Inside a hollow conveyor beam the chain runs back to its drive. Where it sags, something must carry it quietly and keep it off the metal.
- Distances along the beam are from the drive shaft. The stretch to cover lies between 110 mm, where a window ends, and 444 mm, where the shorter of two beam sizes ends.
- The beam's floor is 3 mm thick and can be reached from below. A ridge 26 mm wide and 12 mm high runs along its middle. From 18 mm above the floor, the walls are 49 mm apart.
- The chain is 33 mm wide and weighs 1.9 kg/m. Taut, its underside is about 20 mm above the floor near the drive and 47 mm at the far end.
- Speed 0.2 m/s, both directions; 5 to 40 °C.
- Make 80 a year.

The load is only the chain's own weight, about 6 N over the whole length, so wear and noise choose the material: HDPE, sawn from bar and milled.

The rail is 325 mm long, 48 mm wide and 16 mm high. That height stays about 5 mm under a taut chain at its lowest point, so the rail works only when the chain sags. A groove 27 mm wide and 12 mm deep straddles the ridge and leaves 4 mm of plastic over it. Both ends are sawn at 45°, so links ride up whichever way the chain runs.

Two 3.2 mm pilot holes, one in each foot, take tapping screws from below. Both are 80 mm from the drive end, so the other 245 mm can grow freely, by about 1 mm for 20 K.

The part in CadQuery (millimetres):

```python
"""Short return rail. It lies on the beam's floor at z = 0; x runs away from the drive, and x = 0 is 115 mm from the drive shaft."""

import cadquery as cq

BOTH = (-1, 1)
ON_BASE = (True, True, False)
TAPPING_PILOT = 3.2
BEAM_FLOOR = 15
RETURN_W, RETURN_H, RETURN_GROOVE, RETURN_SCREWS, BEAM_SOLE = 48, 16, 27, (80, 19), 3
RETURN_RAILS = {-1: ("Short return rail", 325), 1: ("Long return rail", 750)}


def return_pilots():
    return [(RETURN_SCREWS[0], s * RETURN_SCREWS[1]) for s in BOTH]


length = RETURN_RAILS[-1][1]

result = (
    cq.Workplane("XZ")
    .polyline([(0, 0), (length, 0), (length - RETURN_H, RETURN_H), (RETURN_H, RETURN_H)])
    .close()
    .extrude(RETURN_W / 2, both=True)
    .cut(cq.Workplane("XY").box(2 * length, RETURN_GROOVE, BEAM_FLOOR - BEAM_SOLE, centered=ON_BASE))
    .faces(">Z")
    .workplane(origin=(0, 0, RETURN_H))
    .pushPoints(return_pilots())
    .hole(TAPPING_PILOT)
)
```
